Grippers bolt to this part at the end of a palletizing robot. Their side is fixed: 250 mm diameter, a 100 mm recess 10 deep, twelve M12 on a 200 mm circle, one 10 mm dowel 80 mm from the centre. Measure up from that face.

At 25 mm it meets the reducer's output, 184 mm in diameter, with nine M10 threads on a 150 mm circle in three groups, 22° apart within each. The reducer's fixed housing begins at 35 mm. A fixed 50 mm cable tube comes down the middle to 13 mm, sealed by a 50 x 65 x 8 lip seal; grease from the reducer collects here and must get out through an M8 relief plug. A gauge with an 8 mm pin zeroes the axis. It carries 500 kg and up to 2.2 kN m of torque, in wet grit. 400 a year.

It is a disc with everything concentric, so it is turned from a sawn C45 blank and then drilled in a jig. Steel holds the M12 threads through many changes of gripper; they run through the full 28 mm. Zinc plating keeps the open face from rusting.

The rim rises 3 mm past the reducer's output and centres on its 184 mm edge, still 7 mm below the housing. Nine M10 screws go in from the tool's side with sunk heads, so the face stays flat. At 50 kN each and a friction of 0.1 they hold 9 x 50 x 0.1 x 0.075 = 3.4 kN m, against 2.2.

The seal sits from 15 to 23 mm on a shoulder, so grease can't push it out. Above it a shallow sump, 126 mm wide, gathers the grease. From there a drilled way runs out between two tool screws to the plug in the rim. The rim also has the 8 mm hole for the zeroing pin.

The model, in CadQuery:

```python
"""Tool flange."""

import math
import cadquery as cq

LEAD_IN = 1
CLAMPING_HOLE = 6.6  # two such holes take the screws that hold the disc on the machine's table
TAP_DRILL = {3: 2.5, 4: 3.3, 5: 4.2, 6: 5, 8: 6.8, 10: 8.5, 12: 10.2, 16: 14, 20: 17.5, 24: 21}
CLEARANCE = {3: 3.4, 4: 4.5, 5: 5.5, 6: 6.6, 8: 9, 10: 11, 12: 13.5, 16: 17.5, 20: 22}
SINK = {5: 10, 6: 11, 8: 14, 10: 18, 12: 20, 16: 26, 20: 33}
WRIST_CARRIER = 184
GREASE_HOLE = 8
ZERO_PIN = 8  # the zeroing gauge's pin, which enters a reamed hole in the rim
FLANGE_D = 250
FLANGE_T = 25
FLANGE_RECESS = 100
FLANGE_CIRCLE = 200
FLANGE_DOWEL = 80
DOWN = cq.Plane(origin=(0, 0, 0), xDir=(1, 0, 0), normal=(0, 0, -1))


def chamfered(profile):
    """The corners (radius, z) of a turned section; a third number chamfers that corner."""
    points = []
    for before, (r, z, *size), after in zip([profile[-1], *profile], profile, [*profile[1:], profile[0]]):
        for other in (before, after) if size else ():
            share = size[0] / math.hypot(other[0] - r, other[1] - z)
            points.append((r + (other[0] - r) * share, z + (other[1] - z) * share))
        points += [] if size else [(r, z)]
    return points


WRIST_SEAL = 65
WRIST_SEAL_Z = 15
FLANGE_SUMP, FLANGE_SUMP_Z, FLANGE_DRAIN_R, FLANGE_OUTLET_Z, FLANGE_OUTLET_WAY = 126, FLANGE_T - 2, 57, 16, -75
TOOL_FLANGE = [
    (WRIST_SEAL / 2 - 4, WRIST_SEAL_Z),
    (WRIST_SEAL / 2 - 4, 10, LEAD_IN),
    (FLANGE_RECESS / 2, 10),
    (FLANGE_RECESS / 2, 0, LEAD_IN),
    (FLANGE_D / 2, 0, 1),
    (FLANGE_D / 2, FLANGE_T + 3, 1),
    (WRIST_CARRIER / 2, FLANGE_T + 3, 0.5),
    (WRIST_CARRIER / 2, FLANGE_T),
    (FLANGE_SUMP / 2, FLANGE_T, 0.5),
    (FLANGE_SUMP / 2, FLANGE_SUMP_Z),
    (WRIST_SEAL / 2, FLANGE_SUMP_Z, LEAD_IN),
    (WRIST_SEAL / 2, WRIST_SEAL_Z),
]

flange = cq.Workplane("XZ").polyline(chamfered(TOOL_FLANGE)).close().revolve(360, (0, 0, 0), (0, 1, 0))

# Grease outlet: a drain down from the sump, a duct out to the rim and its M8 thread
r = GREASE_HOLE / 2
drain = (
    cq.Workplane("XZ", origin=(FLANGE_DRAIN_R, 0, 0))
    .polyline([(0, FLANGE_SUMP_Z), (r, FLANGE_SUMP_Z), (r, FLANGE_OUTLET_Z), (0, FLANGE_OUTLET_Z - 0.6 * r)])
    .close()
    .revolve(360, (0, 0, 0), (0, 1, 0))
)
r = TAP_DRILL[8] / 2
duct = (
    cq.Workplane("XZ", origin=(0, 0, FLANGE_OUTLET_Z))
    .polyline([(FLANGE_D / 2, 0), (FLANGE_D / 2, r), (FLANGE_DRAIN_R, r), (FLANGE_DRAIN_R - 0.6 * r, 0)])
    .close()
    .revolve(360, (0, 0, 0), (1, 0, 0))
)
thread = cq.Workplane("YZ", origin=(FLANGE_D / 2, 0, FLANGE_OUTLET_Z)).circle(8 / 2).extrude(-12)
for tool in (drain, duct, thread):
    flange = flange.cut(tool.rotate((0, 0, 0), (0, 0, 1), FLANGE_OUTLET_WAY))

zero_hole = cq.Workplane("YZ", origin=(FLANGE_D / 2, 0, 14)).circle(ZERO_PIN / 2).extrude(-12)
flange = flange.cut(zero_hole)

# Holes from the tool's side
flange = flange.copyWorkplane(cq.Workplane(DOWN))
for step in (-22, 0, 22):
    flange = flange.polarArray(150 / 2, 30 + step, 360, 3).cboreHole(CLEARANCE[10], SINK[10], 10 + 1)

result = (
    flange
    .polarArray(FLANGE_CIRCLE / 2, 0, 360, 12).hole(12)
    .pushPoints([(0, FLANGE_DOWEL)]).hole(10, 12)
    .polarArray(222 / 2, 15, 360, 2).hole(CLAMPING_HOLE)
)
```
